This is the torso's front structure in a small walking robot; legs, shoulders and head hang on it. Ten a year, indoors. Datum: hip pitch axis at mid-width; x up, y left, z back, in mm.

- Two hip servos on a face at z -22: axes x 44, y ±24; 8 mm spigots pass forward; M2 case threads on 35 (x) by 15, centred at x 54.
- Leg forks, 20 mm wide: each straddles the sheet on its hip servo's axis and swings 10° inward and 80° outward. Fully out, its front cheek (z -28.5 to -27.3) reaches up to x 51.5 at y ±39, and nothing may stand in its way.
- Shoulder brackets under a face at x 137.5: M2 threads at y ±25 and ±41, z -13 and -5.
- Head horn above it: M2 on an 8 mm square round y 0, z 2.
- Rear frame lugs: inner faces y ±48.8, M2 at x 132.5, z 5.
- Spacers: M3 at x 82, y ±25.5.
- Gas regulator in front: M3 at x 109 and 123, y 0. Canister bracket: M2 at x 77.5, y ±8.5.
- Chest cover: inner faces y ±40, M2 at x 89 and 122, z -29.

Each leg can bend it fore and aft with 0.85 N m.

The faces at z -22 and x 137.5 stand square to each other, so one sheet bent back at the top serves both. At ten a year I cut it by laser from 1.2 mm 5052-H32, bend it and anodise it; no tool is needed.

Together the legs bring 1.7 N m. Lightening windows and a regulator hole leave 34.6 mm of web: 34.6 x 1.2² / 6 = 8.3 mm³, or 205 MPa for a flat sheet alone, against a yield of 193. So each side gets a rim 11 mm deep, from x 54 to 132. The rims' outer faces lie at y ±40 and take the chest cover's screws as well.

The top widens from the web to the shoulders, and ends in two tabs folded down inside the rear frame's lugs. Where a screw comes from outside and no hand reaches behind, the hole is 3.6 mm for a self-clinching M2 nut. Pivot holes of 9 mm clear the 8 mm spigots.

CAD program (FreeCAD, mm):

```python
"""Front frame. A channel that carries the hip roll servos; its rims take the legs' moment past the posts, and its top is folded back into the shoulder plate."""

import FreeCAD as App
import Part
from FreeCAD import Vector

SHEET = 1.2
BEND_R = SHEET  # every inside radius is one thickness
M2_CLEAR = 2.2
M3_CLEAR = 3.4
CLINCH_HOLE = 3.6
SQUARE = 8
SERVO_L = 41
SERVO_W = 21
SERVO_NOSE = SERVO_W / 2
SERVO_TAIL = SERVO_L - SERVO_NOSE
SERVO_MID = SERVO_L / 2 - SERVO_NOSE
CASE_PITCH = (35, 15)
PIVOT_HOLE = 9
FORK_REACH = 22
ROWS = (10, 10 + SQUARE, 10 + 2 * SQUARE)  # hole rows of a fork's base and a bracket's tabs
LOW_SEAT, HIGH_SEAT = ROWS[0] + SQUARE / 2, ROWS[1] + SQUARE / 2
CHEEK_HOLE_D = 6
BRACKET_END = SERVO_TAIL + 3.5
LEG_INSIDE = 10  # from the middle to the bottom of the pitch servos
LEG_Y = LEG_INSIDE + LOW_SEAT
CROSS = 2 * FORK_REACH
SHOULDER_X, SHOULDER_Z, SHOULDER_INSIDE = 103.5, -9, 15
NECK_Z = 2
TORSO_HALF = 50
FRONT_Z = -HIGH_SEAT  # inner face of the front frame
TOP_X = SHOULDER_X + BRACKET_END  # underside of the shoulder plate
FRONT_HALF, FRONT_RIM, FRONT_RIM_X = 40, 11, (54, 132)
TOP_REAR, TOP_TAB_W, TOP_TAB_L = 11, 9, 10
LUG_X = TOP_X - 5
LUG_SCREW_Z = 5
POST_X, POST_Y = (82, 124), 25.5
POSTS = [(x, side * POST_Y) for x in POST_X for side in (1, -1)]
FRONT_LIGHTENING, HIP_WINDOW = (110, 19.5, 38, 21), (50, 26, 18)
CHEST_LAP = 84
CHEST_TOP = 127
CHEST_SCREW_X, CHEST_SCREW_Z = (CHEST_LAP + 5, CHEST_TOP - 5), FRONT_Z - 7
REGULATOR_X = 116
REGULATOR_PITCH = 14
STEADY_X = 70
STEADY_FOOT = 11
STEADY_PITCH = 17
SETBACK = BEND_R + SHEET  # from the outside of a square corner to where its bend starts
X, Y, Z = Vector(1, 0, 0), Vector(0, 1, 0), Vector(0, 0, 1)


def grid(dx, dy, x=0, y=0):
    """The four corners of a screw pattern."""
    return [(x + a * dx / 2, y + b * dy / 2) for a in (1, -1) for b in (1, -1)]


CASE_HOLES = grid(*CASE_PITCH, SERVO_MID)


def fold(start, along, out):
    """A square bend. Its axis runs from start by along; out points from the axis to the edge where the bend begins, and it turns right-handed."""
    inner, outer = start + out * BEND_R, start + out * SETBACK
    section = Part.Face(Part.makePolygon([inner, inner + along, outer + along, outer, inner]))
    return section.revolve(start, along, 90)


def round_corners(sheet, radius, way=Vector(0, 0, 0)):
    """Rounds the corners at the end of a sheet that lies that way, or all of them."""
    corners = [e for e in sheet.Edges if abs(e.Length - SHEET) < 1e-6]
    end = max(e.CenterOfMass.dot(way) for e in corners)
    return sheet.makeFillet(radius, [e for e in corners if abs(e.CenterOfMass.dot(way) - end) < 1e-6])


def drill(sheet, diameter, places, way):
    """Drills a sheet from places on one of its faces."""
    return sheet.cut([Part.makeCylinder(diameter / 2, SHEET, place, way) for place in places])


HIP_SERVO_HOLES = [(CROSS + x, side * LEG_Y + y) for side in (1, -1) for x, y in CASE_HOLES]
SHOULDER_HOLES = [(side * (SHOULDER_INSIDE + row), SHOULDER_Z + z) for side in (1, -1) for row in ROWS[::2] for z in (SQUARE / 2, -SQUARE / 2)]
REGULATOR_HOLES = [(REGULATOR_X + side * REGULATOR_PITCH / 2, 0) for side in (1, -1)]
STEADY_HOLES = [(STEADY_X + STEADY_FOOT - 3.5, side * STEADY_PITCH / 2) for side in (1, -1)]

base = FRONT_Z - SHEET
top, foot, half = TOP_X - BEND_R, CROSS - SERVO_NOSE - 1, TORSO_HALF - SHEET - SETBACK
web, rim_l = FRONT_HALF - SETBACK, FRONT_RIM_X[1] - FRONT_RIM_X[0]

# Front sheet
front = Part.makeBox(top - foot, 2 * web, SHEET, Vector(foot, -web, base))
front = round_corners(front, 3, -X)
for diameter, places in (
    (PIVOT_HOLE, [(CROSS, LEG_Y), (CROSS, -LEG_Y)]),
    (M2_CLEAR, HIP_SERVO_HOLES),
    (M3_CLEAR, POSTS[:2] + REGULATOR_HOLES),
    (CLINCH_HOLE, STEADY_HOLES),
):
    front = drill(front, diameter, [Vector(x, y, base) for x, y in places], Z)
x, y, length, width = FRONT_LIGHTENING
for x, y, length, width in ((HIP_WINDOW[0], 0, *HIP_WINDOW[1:]), (x, y, length, width), (x, -y, length, width)):
    window = Part.makeBox(length, width, SHEET, Vector(x - length / 2, y - width / 2, base))
    front = front.cut(round_corners(window, 4))

# Rim
rim_bend = fold(Vector(FRONT_RIM_X[1], web, base - BEND_R), X * -rim_l, Z)
rim = Part.makeBox(rim_l, SHEET, FRONT_RIM - SETBACK, Vector(FRONT_RIM_X[0], web + BEND_R, FRONT_Z - FRONT_RIM))
rim = round_corners(rim, 3, -Z)
rim = drill(rim, CLINCH_HOLE, [Vector(x, web + BEND_R, CHEST_SCREW_Z) for x in CHEST_SCREW_X], Y)

# Shoulder plate
low = FRONT_Z + BEND_R
shoulder_bend = fold(Vector(top, web, low), Y * (-2 * web), -Z)
side = [(web, low), (half, low + half - web), (half, TOP_REAR)]
outline = [Vector(TOP_X, y, z) for y, z in side] + [Vector(TOP_X, -y, z) for y, z in side[::-1]]
shoulders = Part.Face(Part.makePolygon(outline + outline[:1])).extrude(X * SHEET)
shoulders = round_corners(shoulders, 1.5, Z)
shoulders = drill(shoulders, M2_CLEAR, [Vector(TOP_X, y, z) for y, z in SHOULDER_HOLES + grid(SQUARE, SQUARE, 0, NECK_Z)], X)
shoulders = drill(shoulders, CHEEK_HOLE_D, [Vector(TOP_X, 0, NECK_Z)], X)

# Tab
tab_z = LUG_SCREW_Z - TOP_TAB_W / 2
tab_bend = fold(Vector(top, half, tab_z), Z * TOP_TAB_W, X)
tab_l = TOP_TAB_L - SETBACK
tab = Part.makeBox(tab_l, SHEET, TOP_TAB_W, Vector(top - tab_l, half + BEND_R, tab_z))
tab = round_corners(tab, 3, -X)
tab = drill(tab, CLINCH_HOLE, [Vector(LUG_X, half + BEND_R, LUG_SCREW_Z)], Y)

flanges = [rim_bend, rim, tab_bend, tab]
flanges += [flange.mirror(Vector(0, 0, 0), Y) for flange in flanges]

result = front.multiFuse([shoulder_bend, shoulders] + flanges).removeSplitter()
Part.show(result)
```
